Nine cables and hoses, up to 11.6 mm thick, run along the floor between the two beams of a robot track. We need the piece that carries them over the first metre.

Take the track's middle as x = 0 and the tray's front end as y = 0. The tray rests on two flat steel feet, each 280 mm long, centred at y = 139 and 789. Each foot has M6 threads at x = −36 and 96. Two upright guide channels, 25.4 mm wide, stand on the tray along those lines, and their screws pass through it into the feet. The next tray starts at y = 1,010.

The beams are already in place when the tray is lowered in, and their ledges leave a gap of 300 mm. The area is dusty and splashes occur, and fitters will reach in to lay cables. One goes into each machine, 150 a year.

A shallow trough does this: it keeps the lines off the floor and stays open for laying them. I cut it by laser from 1.52 mm galvanised sheet and fold up two 30 mm lips. They stop the cables from straying under the beams and stiffen the sheet where it spans the 370 mm between the feet. At 150 a year this needs no tool of its own.

The width is 290 mm, which leaves 5 mm a side as the tray passes the ledges. The length is 1,008 mm, 2 mm short of the next tray. The holes are 8 mm for M6 screws, so the feet may stand slightly out of place. They are repeated in mirror image across the tray.

The cut ends are broken by 0.3 mm, because hands and cables meet them. The top edges of the lips are broken by 0.3 mm too, on both faces of the sheet. They stand 5 mm inside the ledges, and left as cut they would be sharp where a fitter's hand meets them. The zinc coat saves painting.

The model, in build123d:

```python
"""Short tray."""

from collections import namedtuple
from math import acos, atan2, cos, dist, pi, radians, sin, tan
from build123d import *

Side = namedtuple("Side", "origin u v out")
Land = namedtuple("Land", "side outline")
Pocket = namedtuple("Pocket", "side outline depth islands", defaults=((),))
Slots = namedtuple("Slots", "side radius angles sweep width depth")  # curved about the side's origin
Bore = namedtuple("Bore", "side spots d depth lead", defaults=(0,))
BackFace = namedtuple("BackFace", "side spots d depth through")
EarSeats = namedtuple("EarSeats", "side spots d depth ways")  # behind a cover's ears; a disc cutter comes in from each of the ways, in degrees
Break = namedtuple("Break", "side runs size")  # a chain of edges, each its start, middle and end, with the metal on their right
Holes = namedtuple("Holes", "side spots d depth kind", defaults=("through",))  # through, blind, dimple, tap, tap through, ream, ream home, ream through


def side(way, level):
    axes = [Vector(1, 0, 0), Vector(0, 1, 0), Vector(0, 0, 1)]
    axis = axes.pop("XYZ".index(way[1]))
    return Side(axis * level, *axes, axis if way[0] == "+" else -axis)


def polar(r, angle, at=(0, 0)):
    return at[0] + r * cos(radians(angle)), at[1] + r * sin(radians(angle))


def grid(us, vs):
    return [(u, v) for u in us for v in vs]


def both(half, middle=0):
    return middle - half, middle + half


def oblong(u0, u1, v0, v1, r):
    return [(u0 + r, v0 + r, r), (u1 - r, v0 + r, r), (u1 - r, v1 - r, r), (u0 + r, v1 - r, r)]


PITCH = {3: 0.5, 4: 0.7, 5: 0.8, 6: 1.0, 8: 1.25, 10: 1.5, 12: 1.75, 16: 2.0}  # ISO 261
CORE = {3: 2.5, 4: 3.3, 5: 4.2, 6: 5.0, 8: 6.8, 10: 8.5, 12: 10.2, 16: 14.0}
DRILL_POINT = 140
JIG_POINT = {"dimple": 118, "ream home": 118}  # blind holes made on the drill press
STOCK = 3
EAR_SEAT = 6
EDGE_BREAK = 0.3
POINT_CLEAR = 0.15
FEET_Y = (-1960, -1310, -870, 340, 1550, 1990, 3200, 4410)
TRAY_W, TRAY_H, TRAY_T, TRAY_R = 290, 30, 1.52, 2
LONG_TRAY, SHORT_TRAY = (1428, (219, 1369)), (1008, (139, 789))  # length, screws along it
TRAYS_Y = ((-1089, 1), (1769, -1), (1771, 1), (4629, -1))  # start and direction of the long ones
CHAIN_X = 30
CHAIN_SCREWS, CHAIN_SCREWS_Y = both(38, CHAIN_X), (45, -120)  # on a foot
ROLLERS_Y = (FEET_Y[3] + CHAIN_SCREWS_Y[0], FEET_Y[4] + CHAIN_SCREWS_Y[1])
GUIDES_X = both(66, CHAIN_X)


def spot(face, at, above=0):
    return face.origin + face.u * at[0] + face.v * at[1] + face.out * above


def seat(face, at=(0, 0), above=0):
    return Plane(spot(face, at, above), x_dir=face.u, z_dir=face.out).location


def band(outline, grow=0):
    """For each circle of an outline: where the band meets it, its middle, and where it leaves."""
    circles = [(u, v, r + grow) for u, v, r in outline]
    normals = [atan2(b[1] - a[1], b[0] - a[0]) - acos((a[2] - b[2]) / dist(a[:2], b[:2])) for a, b in zip(circles, circles[1:] + circles[:1])]
    arcs = []
    for k, (u, v, r) in enumerate(circles):
        turn = (normals[k] - normals[k - 1]) % (2 * pi) - (2 * pi if r < 0 else 0)
        arcs.append([(u + r * cos(normals[k - 1] + turn * t), v + r * sin(normals[k - 1] + turn * t)) for t in (0, 0.5, 1)])
    return arcs


def sketch(face, outline, above=0, grow=0):
    if len(outline) == 1:
        return Face(Wire.make_circle(outline[0][2] + grow, Plane(seat(face, outline[0], above))))
    arcs = [[spot(face, p, above) for p in arc] for arc in band(outline, grow)]
    edges = [edge for arc, after in zip(arcs, arcs[1:] + arcs[:1]) for edge in (Edge.make_three_point_arc(*arc), Edge.make_line(arc[2], after[0]))]
    flat = Face(Wire(edges))
    return flat if flat.normal_at().dot(face.out) > 0 else -flat


def polygon(face, corners, above=0):
    flat = Face(Wire.make_polygon([spot(face, p, above) for p in corners]))
    return flat if flat.normal_at().dot(face.out) > 0 else -flat


def section(corners):
    """A half section (r, z), to be revolved about z."""
    return polygon(side("+Y", 0), corners)


def spun(face, at, corners):
    """A half section (r, height) revolved about the normal of a face."""
    return seat(face, at) * Solid.revolve(section(corners), 360, Axis.Z)


def drill_size(holes):
    return CORE[holes.d] if "tap" in holes.kind else round(holes.d - 0.2, 1) if "ream" in holes.kind else holes.d


def drill_depth(holes):
    """How deep the drill cuts its full diameter."""
    return holes.depth + {"tap": 2 * PITCH.get(holes.d, 0), "ream": 1}.get(holes.kind, 0.5)


def curved_slot(cut, angle):
    arc = lambda *places: Edge.make_three_point_arc(*(spot(cut.side, at) for at in places))
    ends, walls = both(cut.sweep / 2, angle), both(cut.width / 2, cut.radius)
    return Face(Wire([*(arc(polar(r, ends[0]), polar(r, angle), polar(r, ends[1])) for r in walls),
                      *(arc(polar(walls[0], end), polar(cut.width / 2, end + turn, polar(cut.radius, end)), polar(walls[1], end)) for end, turn in zip(ends, (-90, 90)))]))


def bevel(run, out, size):
    """The wedge that comes off one edge."""
    start, middle, end = run
    path = Edge.make_line(start, end) if (middle - (start + end) / 2).length < 0.02 else Edge.make_three_point_arc(*run)
    air, deep = out.cross(path % 0), size + POINT_CLEAR
    point = start + air * POINT_CLEAR - out * deep
    return Solid.sweep(Face(Wire.make_polygon([point, point + out * 2 * deep, point + (out - air) * 2 * deep])), path)


def cutters(cut):
    """The metal that a machined feature takes away."""
    if isinstance(cut, Break):
        return [bevel(run, cut.side.out, cut.size) for run in cut.runs]
    if isinstance(cut, Land):
        return [Solid.extrude(sketch(cut.side, cut.outline, grow=2), cut.side.out * 4 * STOCK)]
    if isinstance(cut, Pocket):
        room = Solid.extrude(sketch(cut.side, cut.outline), cut.side.out * -cut.depth)
        return [room - [Solid.extrude(sketch(cut.side, island), cut.side.out * -cut.depth) for island in cut.islands] if cut.islands else room]
    if isinstance(cut, Slots):
        inner, outer = both(cut.width / 2, cut.radius)
        if cut.sweep == 360:
            return [spun(cut.side, (0, 0), [(inner, 0), (outer, 0), (outer, -cut.depth), (inner, -cut.depth)])]
        return [Solid.extrude(curved_slot(cut, angle), cut.side.out * -cut.depth) for angle in cut.angles]
    r = cut.d / 2
    if isinstance(cut, EarSeats):
        cut = BackFace(cut.side, [polar(r - EAR_SEAT, angle, at) for at, angle in zip(cut.spots, cut.ways)], cut.d, cut.depth, 0)
    if isinstance(cut, BackFace):
        line = [(0, -cut.depth), (r, -cut.depth), (r, -cut.depth - 4), (0, -cut.depth - 4)]
    elif isinstance(cut, Bore):
        line = [(0, 0), (r + cut.lead, 0), *([(r, -cut.lead)] if cut.lead else []), (r, -cut.depth), (0, -cut.depth)]
    elif "through" in cut.kind:
        line = [(0, 0), (r, 0), (r, -cut.depth), (0, -cut.depth)]
    else:
        core, deep = r if cut.kind == "ream home" else drill_size(cut) / 2, drill_depth(cut)
        line = [(0, 0), (r, 0), *([(r, -cut.depth), (core, -cut.depth)] if core < r else []), (core, -deep), (0, -deep - core / tan(radians(JIG_POINT.get(cut.kind, DRILL_POINT) / 2)))]
    return [spun(cut.side, at, line) for at in cut.spots]


def machine(*cuts):
    """Cuts faces and seats, then holes into the part that is being built."""
    for cut in cuts:
        if not isinstance(cut, Holes):
            add(cutters(cut), mode=Mode.SUBTRACT)
    if holes := [solid for cut in cuts if isinstance(cut, Holes) for solid in cutters(cut)]:
        add(holes, mode=Mode.SUBTRACT)


def tray_holes(size):
    """Screws of the chain guides; in a long tray also those of the chain's fixed end and of its roller stands."""
    chain = grid(CHAIN_SCREWS, [TRAYS_Y[1][0] - y for y in (FEET_Y[4] + CHAIN_SCREWS_Y[0], *ROLLERS_Y)]) if size == LONG_TRAY else []
    return Holes(side("+Z", TRAY_T), grid(sorted({*GUIDES_X, *(-x for x in GUIDES_X)}), size[1]) + [(-x, y) for x, y in chain], 8, TRAY_T)


size = SHORT_TRAY

with BuildPart() as pan:
    trough = oblong(*both(TRAY_W / 2), 0, 2 * TRAY_H, TRAY_R + TRAY_T)
    extrude(sketch(side("+Y", 0), trough), size[0])
    extrude(sketch(side("+Y", 0), trough, grow=-TRAY_T), size[0], mode=Mode.SUBTRACT)
    split(bisect_by=Plane.XY.offset(TRAY_H), keep=Keep.BOTTOM)
    near, along, far = pan.edges().group_by(Axis.Y)
    chamfer(near + far + along.group_by(Axis.Z)[-1], EDGE_BREAK)  # hands and cables meet the ends, and hands the lips' top edges
    machine(tray_holes(size))

result = pan.part
```
